Beside the engine of a field machine, a post for the hood has to stand clear of the chassis rail, and this piece carries it. The rail's outer face is upright, 140 mm high, with corners of 18 mm radius. The post is a 40 mm square tube standing on top of this piece, its centre 98 mm out from that face. The hood's sheet hangs flat against the post's outer side, 118 mm from the rail, and nothing may stand beyond that plane. Someone leaning on the hood pushes sideways with 500 N, 300 mm above the middle of the rail's height. The place is wet and it shakes. We build five a year.

A short cantilever with a post at its end needs only a piece of tube. I saw 118 mm of 40 x 40 x 4 mm square tube in S235, which welds easily to the rail and is painted with it. The cuts are square at both ends: one meets the rail's flat face, the other ends flush with the post, right behind the hood's sheet.

The 40 mm width matches the post, so the post's side walls stand on the tube's. Set at mid-height, the tube stays on the flat of the rail, well inside its corner radii.

The push gives 500 N x 300 mm = 150 N m. On a section of about 5500 mm³, with the rounded corners taken off, that makes 27 MPa, roughly a ninth of the steel's yield. The outer end is left open, so the tube needs no vent hole.

CAD program (OpenSCAD, mm):

```openscad
// Outrigger, drawn on end: z runs along the tube, from its outer end at z = 0 to the rail's face.

$fn = 96;

RAIL = [80, 140, 12, 18];
RAIL_Y = 240;
LIGHT_POST = [40, 40, 4, 8];
HOOD_T = 2;
HOOD_Y = -400;

// A centred rectangle with corner radius r.
module rectangle(w, h, r) {
    offset(r = r)
        square([w - 2 * r, h - 2 * r], center = true);
}

// The sketch of a hollow section with outer corner radius r.
module box_section(w, h, wall, r) {
    difference() {
        rectangle(w, h, r);
        rectangle(w - 2 * wall, h - 2 * wall, max(r - wall, 0));
    }
}

module outrigger() {
    linear_extrude(height = -HOOD_Y - HOOD_T - RAIL_Y - RAIL[0] / 2)
        box_section(LIGHT_POST[0], LIGHT_POST[1], LIGHT_POST[2], LIGHT_POST[3]);
}

outrigger();
```
